A turntable under a cat toy's inner deck steps round one way. This catch, mounted on top of the deck, must let it pass and then stop it when it turns back. Datum: the pivot hole's centre at the deck's top face; x points away from the turntable's axis, which is at (-56.7, -21) mm.
- Pivot hole: 4.2 mm, from 0.15 mm above the datum to 5 mm below.
- Saw teeth: six, between 54 and 56 mm from the turntable's axis, 2.8 to 5.8 mm below the deck's top. When stopped they push toward +y.
- Window in the deck: 9.6 mm along x, 5.6 mm along y, centred at (0, -20.8).
- Spring: 3 mm coil of 0.25 mm wire, 6 mm long as fitted, pushing toward +y from (-8, -1.5), 1.7 mm up.
- A 7 mm washer above, at 3.4 mm, keeps the catch down. Its screw boss, 4.8 mm across, stands on the deck at (-4.4, 4.4).
- Stopping torque: 60 mN m.
- 100,000 yearly.

The teeth are under the deck and the spring is on top, so the catch is a flat lever, 3 mm thick, with two legs reaching down. One leg is its own 4 mm shaft in the pivot hole, which saves a pin. The other is a finger of 3.3 mm that passes through the window. Acetal slides well on both hole and teeth.

The stopping force is 60/55 = 1.1 N. On a finger 5.5 mm long that bends its root with under 2 MPa. A flat on the finger takes the tooth's face. The two stand 1.8° apart, so they first meet in a line at the flat's inner edge, and the contact widens only as that edge beds in.

The finger stands 21 mm from the pivot and 1 mm nearer the turntable's axis. The tooth's push therefore draws it further in, and the spring only has to return it. To let a 2 mm tooth pass, the catch swings by 5.5°.

A short arm carries the spring, with a square tongue that grips inside the coil, so that the spring can't drop off as the catch is fitted. The coil's bore is 2.5 mm. A tongue 1.75 mm square would be loose in it, with 2.47 mm across its corners; this one is 1.85 mm square, which is 2.62 mm across its corners, so they bite by 0.12 mm. The shaft is cored, so that its plastic stays thin.

CAD program (build123d, mm):

```python
"""Frame pawl. A bell crank on the upper deck, with its finger and its own shaft reaching down side by side. It lets the turntable step on, and stops it when it turns back. The origin is on the pivot's axis at the lever's underside, 0.2 mm above the deck's top face."""

import math
from build123d import *

DECK = 2
RIB = 1.5
DRAFT = 0.75
LEAD = 0.3
PLAY = 0.2
ROOF_Z = 51.5
ROOF_TOP = ROOF_Z + DECK
RETAINER_Z = 45.7
RETAINER_T = 2
RATCHET_R = 54
PAWL_T = 3
DETENT_ARM = 21
DETENT_SPRING = 8
DETENT_SHAFT_D = 4
DETENT_HUB_D = 7
FINGER_D = 3.4
RETAINER_TOP = RETAINER_Z + RETAINER_T
DETENT_Z = ROOF_TOP + PLAY
FINGER_R = RATCHET_R + FINGER_D / 2
DETENT_X = FINGER_R + 1


def slant(height):
    return abs(height) * math.tan(math.radians(DRAFT))


def turned(*points):
    """A solid of revolution about z through (r, z) points; a third number rounds that corner."""
    with BuildPart() as solid:
        with BuildSketch(Plane.XZ) as section:
            Polygon(*(p[:2] for p in points), align=None)
            for r, z, radius in (p for p in points if len(p) == 3):
                fillet(section.vertices().sort_by_distance((r, z, 0))[0], radius)
        revolve(axis=Axis.Z)
    return solid.part


def boss(d, root, tip, lead=0):
    """A drafted boss or pin, d across at its tip, which may have a lead-in."""
    way = math.copysign(1, tip - root)
    end = [(d / 2, tip - way * lead), (d / 2 - lead, tip)] if lead else [(d / 2, tip)]
    return turned((0, root), (d / 2 + slant(tip - root), root), *end, (0, tip))


def block(length, width, root, tip, corner=0):
    """A drafted rib, pad or pocket, length by width at its root."""
    with BuildPart() as solid:
        with BuildSketch(Plane.XY.offset(root)):
            RectangleRounded(length, width, corner) if corner else Rectangle(length, width)
        extrude(amount=abs(tip - root), dir=(0, 0, math.copysign(1, tip - root)), taper=DRAFT)
    return solid.part


def spring_tab():
    """A tongue at mid height on a pawl's side, which grips in its spring's end."""
    with BuildPart() as tab:
        with Locations((0, -0.8, PAWL_T / 2)):
            Box(1.85, 2.8, 1.85)  # 2.62 across its corners, in a coil of 2.5 bore
    return tab.part


finger, finger_end = Vector(FINGER_R - DETENT_X, -DETENT_ARM), RETAINER_TOP + 0.5 - DETENT_Z
with BuildPart() as pawl:
    with BuildSketch():
        Circle(DETENT_HUB_D / 2)
        with Locations(finger / 2):
            SlotCenterToCenter(finger.length, FINGER_D + 1.4, rotation=math.degrees(math.atan2(finger.Y, finger.X)))
        with Locations((-DETENT_SPRING / 2, 0)):
            SlotCenterToCenter(DETENT_SPRING + 3, 2 * RIB)
    extrude(amount=PAWL_T)
    add(boss(DETENT_SHAFT_D, 0, ROOF_Z - PAWL_T - DETENT_Z, lead=LEAD))
    add(boss(1.5, PAWL_T, -3), mode=Mode.SUBTRACT)
    with Locations(finger):
        add(boss(FINGER_D - 0.1, 0, finger_end, lead=0.5))
        with Locations((0, -FINGER_D / 4)):
            add(block(FINGER_D - 0.6, FINGER_D / 2 + 0.15, 0, finger_end + 0.5))  # the flat that a tooth bears on
    with Locations((-DETENT_SPRING, -RIB)):
        add(spring_tab())

result = pawl.part
```
